- Outer insulation for a bath tank at −30 to 200 °C. It must also keep room damp from the soft felt inside it.
- Datum: tank centre, X forward; depths from the deck's flat underside, against which it seals.
- Tank flange: 324 × 294 mm. Its studs end 8 mm down.
- Felt: 16 mm thick, 0.045 W/mK, 314 × 284 mm outside with 62 mm corners, from 9 to 219 mm down. None lies round the flange.
- A shelf supports the part 236 mm down.
- Three lagged pipes, 28 mm outside, leave downward at (−70, 82), (−7, 60) and (−112, 48), and are sealed in.
- Room: the rear panel is 174.1 mm behind the centre, the side panels 193 mm to each side.
- Outside air: up to 30 °C. The tank hangs from the deck and puts no load on the part.
- 2,000 a year.

Damp air that reached cold felt would wet it, so the jacket is one closed-cell piece without seams. Polyisocyanurate is foamed in a shut mould, which 2,000 a year can carry.

- **Heat:** the foam is good for 150 °C. Under the floor, felt gives 0.016 / 0.045 = 0.36 m²K/W and 17 mm of foam at 0.026 W/mK gives 0.65; the air below adds about 0.17. The felt takes 51 of the 170 K, so the foam sees about 149 °C. At the foot of the walls the felt is squeezed to 13.3 mm and gives 0.30, the foam 0.61, the shut-in air between it and the side panel about 0.18 and the air outside the panel about 0.13. There the felt takes 41 K and the foam sees about 159 °C, which is too hot. This miss is open. With the felt as given, even walls of 10 mm would leave the foam at about 149 °C, which is no margin. The sure cure is felt 20 mm thick, 322 × 292 mm outside with 66 mm corners and down to 223 mm, with lagging that ends 4 mm lower and a hollow 4 mm larger on each side and 4 mm deeper. Under the floor felt would then give 0.44 and foam 0.50, so the felt would take 68 K and the foam would see about 132 °C. At the foot of the walls felt would give 0.39 and foam 0.46, so the felt would take 57 K and the foam would see about 143 °C. Felt, lagging and jacket must change together, so the lead engineer must decide on it before the part is made. Round the flange it has no felt, and that must be tested.
- **Walls:** about 16 mm, but 14 mm at the rear; the floor is 17 mm. With 16 mm at the rear too, the top would leave only 0.1 mm to the rear panel. Moulded foam scatters by about 1 mm and could foul the panel, so the outer rear face stands 2 mm further in and leaves 2.1 mm. The top measures 346 × 318 mm.
- **Rim:** a recess 9 mm deep clears flange and studs. It leaves a land 10 mm wide, and 8 mm at the rear, to seal against the deck.
- **Draft:** 1° inside and out, for release. The hollow ends up to 2.7 mm a side tighter than the felt, which gives way.
- **Pipe holes:** 28 mm, close round the lagging for sealant.

The part in build123d (millimetres):

```python
"""Foam jacket. Z = 0 is the top of the tank's flange, 2 mm below the deck's underside."""

from build123d import *

X = Vector(1, 0, 0)
Z = Vector(0, 0, 1)
UP = (Align.CENTER, Align.CENTER, Align.MIN)
T = 1.2
M4_CLEAR = 4.8
DECK_Z = 492
TANK_L, TANK_W, TANK_H, TANK_T, TANK_X = 280, 250, 200, 1, -38
TANK_R = 45
TANK_RIM = 22
DRAFT = 1
SPACER_H = 2
LINER_T = 16
LINER_TOP = -7
FOAM_T = 17
REAR_IN = 2  # the outer rear face stands in by this, since moulded foam scatters
SLEEVE_D = 28
TANK_Z = DECK_Z - T - SPACER_H
LINER_Z = TANK_Z - TANK_H - TANK_T - LINER_T
SHELF_Z = LINER_Z - FOAM_T
COIL_Y = 82
COIL_IN, COIL_OUT, DRAIN = Vector(-108, COIL_Y), Vector(-45, 60), Vector(-150, 48)


def places(spots, out=0):
    return [Plane(Vector(p) + way * out, z_dir=way).location for p, way in spots]


def pegs(spots, d, start, end, mode=Mode.ADD):
    with Locations(*places(spots, start)):
        Cylinder(d / 2, end - start, align=UP, mode=mode)


def holes(spots, d=M4_CLEAR, start=-3, end=3):
    pegs(spots, d, start, end, Mode.SUBTRACT)


def tank_plan(grow):
    return TANK_L + 2 * grow, TANK_W + 2 * grow, TANK_R + grow


def tank_outlets(coil_d, drain_d):
    with Locations(X * -TANK_X):
        holes([(COIL_IN, -Z), (COIL_OUT, -Z)], coil_d, -LINER_T, TANK_H + 50)
        holes([(DRAIN, -Z)], drain_d, -LINER_T, TANK_H + 50)


with BuildPart() as p:
    length, width, r = tank_plan(TANK_T + LINER_T + FOAM_T)
    with BuildSketch(Plane.XY.offset(SPACER_H)), Locations((REAR_IN / 2, 0)):
        RectangleRounded(length - REAR_IN, width, r)
    extrude(amount=SHELF_Z - TANK_Z - SPACER_H, taper=DRAFT)
    with BuildSketch(Plane.XY.offset(SPACER_H)):
        RectangleRounded(*tank_plan(TANK_RIM + 2))
    extrude(amount=LINER_TOP - SPACER_H, taper=DRAFT, mode=Mode.SUBTRACT)
    with BuildSketch(Plane.XY.offset(LINER_TOP)):
        RectangleRounded(*tank_plan(TANK_T + LINER_T + 1))
    extrude(amount=LINER_Z - TANK_Z - LINER_TOP, taper=DRAFT, mode=Mode.SUBTRACT)
    tank_outlets(SLEEVE_D, SLEEVE_D)

result = p.part
```
